- Job: holds a 50-taper tool holder in a machining-centre spindle and passes coolant to the tool. Heights are from the holder's end face.
- Holder: M24 x 3 right-hand hole, clear to 45 mm deep; counterbore 25 H7, 12 mm deep, mouth chamfered 0.5 mm; end face 40 mm across.
- Gripper: head 28 mm, neck 21 mm, both +0/-0.1; pulling face 15 degrees from the radial plane, outer edge at 25 ±0.1 mm; top at 34 ±0.1 mm. Fingers reach down to 12 mm and clear a 2.2 mm root radius.
- Coolant: 70 bar, way at least 11 mm; the tube seals on the top between 14 and 22 mm diameter.
- Tightening: 30 mm spanner, 190 N m, up to 50 kN preload.
- Load: 31 kN pull, a million times, at up to 8,000 rpm.
- Wet surroundings; 5,000 a year.

The fingers need a hard face and the thread a tough one, so the stud is 20MnCr5, case-hardened with the thread masked. It is turned from bar, since lots from 5,000 a year don't justify forging dies, then blackened and ground on its working faces.

An 11.5 mm bore leaves 210 mm² in the 20 mm relief above the thread. Preload and pull together give 81,000 / 210 = 385 MPa there. The relief lies just under the thread's root, so the tool runs out freely.

The 36 mm flange has two opposite flats, which keep the balance and leave more seat than a hexagon. An undercut frees the grinding wheel's corner at pilot and seat. It stops 0.8 mm short of the flats, so the seat seals all round.

The root under the head has a 2 mm radius, and a 5 mm blend stiffens the flange. A 60 degree centre at each end carries the stud for grinding.

CAD program (build123d, mm):

```python
"""Pull stud. Heights are from the tip of the thread; the holder's end face is at SEAT_Z, 40 mm up."""

from math import radians, sin, tan
from build123d import *

LENGTH = 74
SEAT_Z = 40  # underside of the flange, which bears on the holder
HEAD_D = 28
HEAD_CHAMFER = 1.7
TOP_EDGE_R = 0.6
LEAD_ANGLE = 30  # entry chamfer and centres, from the axis
GAUGE_LENGTH = 25  # seat to the outer edge of the pulling face
PULL_ANGLE = 15  # pulling face, from the radial plane
ROOT_R = 2  # under the head
NECK_D = 21
GRIND_STOCK = 0.15  # a side; the blend stays as turned and stands this much above the neck
RUNOUT_Z = 48  # lower side of the wheel, whose corner runs out into the blend
BLEND_R = 5
FLANGE_D = 36
FLANGE_T = 5
FLANGE_EDGE_R = 0.6
FLATS = 29.8  # +-0.1, within 30 h13
FLAT_CHAMFER = 0.3
PILOT_D = 25
PILOT_L = 11
PILOT_CHAMFER = 0.4
UNDERCUT_R, UNDERCUT_DEPTH = 1, 0.2
UNDERCUT_L, UNDERCUT_ANGLE = 2.5, 15  # along the pilot
UNDERCUT_W, UNDERCUT_SEAT_ANGLE = 1.8, 8  # across the seat, 0.1 deep
THREAD_D, PITCH, THREAD_L = 24, 3, 24
THREAD_ROOT_D, THREAD_ROOT_R, FLANK_ANGLE = 20.2, 0.43, 30  # pitch diameter 21.94, within 6g
TIP_CHAMFER = 3
RELIEF_D = 20
RELIEF_R = 1.2
BORE_D = 11.5
CENTRE_D = 12.7
PULL_Z = SEAT_Z + GAUGE_LENGTH
ROOT_Z = PULL_Z - (HEAD_D - NECK_D) / 2 * tan(radians(PULL_ANGLE))
FLANGE_Z = SEAT_Z + FLANGE_T
PILOT_Z = SEAT_Z - PILOT_L
RELIEF_Z = THREAD_L + (THREAD_D - RELIEF_D) / 2 * tan(radians(FLANK_ANGLE))
TOP_D = HEAD_D - 2 * HEAD_CHAMFER * tan(radians(LEAD_ANGLE))
UNDERCUT_D = PILOT_D - 2 * UNDERCUT_DEPTH
UNDERCUT_RAMP = UNDERCUT_DEPTH / tan(radians(UNDERCUT_ANGLE))
UNDERCUT_Z = SEAT_Z + UNDERCUT_W * tan(radians(UNDERCUT_SEAT_ANGLE))


def rounded_polygon(*corners):
    """Draws a face through corners (r, z), or (r, z, radius) where one is rounded."""
    with BuildSketch() as outline:
        Polygon(*[corner[:2] for corner in corners], align=None)
        for r, z, radius in (corner for corner in corners if len(corner) == 3):
            fillet(outline.vertices().sort_by_distance((r, z, 0))[0], radius)
    return outline.sketch


with BuildPart() as stud:
    # Body, from the tip up
    with BuildSketch(Plane.XZ):
        add(rounded_polygon(
            (0, 0),
            (THREAD_D / 2 - TIP_CHAMFER, 0),
            (THREAD_D / 2, TIP_CHAMFER),
            (THREAD_D / 2, THREAD_L),
            (RELIEF_D / 2, RELIEF_Z, RELIEF_R),
            (RELIEF_D / 2, PILOT_Z, RELIEF_R),
            (PILOT_D / 2 - PILOT_CHAMFER, PILOT_Z),
            (PILOT_D / 2, PILOT_Z + PILOT_CHAMFER),
            (PILOT_D / 2, SEAT_Z - UNDERCUT_L),
            (UNDERCUT_D / 2, SEAT_Z - UNDERCUT_L + UNDERCUT_RAMP),
            (UNDERCUT_D / 2, UNDERCUT_Z, UNDERCUT_R),
            (UNDERCUT_D / 2 + UNDERCUT_W, SEAT_Z),
            (FLANGE_D / 2, SEAT_Z, FLANGE_EDGE_R),
            (FLANGE_D / 2, FLANGE_Z, FLANGE_EDGE_R),
            (NECK_D / 2 + GRIND_STOCK, FLANGE_Z, BLEND_R),
            (NECK_D / 2 + GRIND_STOCK, ROOT_Z - ROOT_R),
            (HEAD_D / 2, ROOT_Z - ROOT_R),
            (HEAD_D / 2, LENGTH - HEAD_CHAMFER),
            (TOP_D / 2, LENGTH, TOP_EDGE_R),
            (0, LENGTH)))
    revolve(axis=Axis.Z)

    # Ground neck and pulling face
    with BuildSketch(Plane.XZ):
        add(rounded_polygon(
            (HEAD_D / 2, RUNOUT_Z),
            (HEAD_D / 2, PULL_Z),
            (NECK_D / 2, ROOT_Z, ROOT_R),
            (NECK_D / 2, RUNOUT_Z, ROOT_R)))
    revolve(axis=Axis.Z, mode=Mode.SUBTRACT)

    # Coolant bore and centres
    with Locations(Plane.XY.offset(LENGTH), Plane.YX):
        CounterSinkHole(BORE_D / 2, CENTRE_D / 2, LENGTH, 2 * LEAD_ANGLE)

    # Spanner flats, upper edge broken
    with BuildSketch(Plane.YZ):
        Polygon((FLATS / 2, PILOT_Z), (FLANGE_D, PILOT_Z), (FLANGE_D, FLANGE_Z + FLAT_CHAMFER),
                (FLATS / 2 - 2 * FLAT_CHAMFER, FLANGE_Z + FLAT_CHAMFER),
                (FLATS / 2, FLANGE_Z - FLAT_CHAMFER), align=None)
        mirror(about=Plane.YZ)
    extrude(amount=FLANGE_D / 2, both=True, mode=Mode.SUBTRACT)

    # Thread: one turn of the groove, repeated at each pitch
    with BuildPart(mode=Mode.PRIVATE) as groove:
        with BuildLine() as turn:
            Helix(PITCH, PITCH, THREAD_D / 2)
        with BuildSketch(Plane.XZ):
            apex = THREAD_ROOT_D / 2 + THREAD_ROOT_R - THREAD_ROOT_R / sin(radians(FLANK_ANGLE))
            outside = THREAD_D / 2 + 0.1
            mouth = (outside - apex) * tan(radians(FLANK_ANGLE))
            add(rounded_polygon((apex, 0, THREAD_ROOT_R), (outside, -mouth), (outside, mouth)))
        sweep(path=turn.line, is_frenet=True)
    for n in range(THREAD_L // PITCH + 1):
        add(groove.part.moved(Pos(Z=(n - 0.25) * PITCH) * Rot(Z=90)), mode=Mode.SUBTRACT)

result = stud.part
```
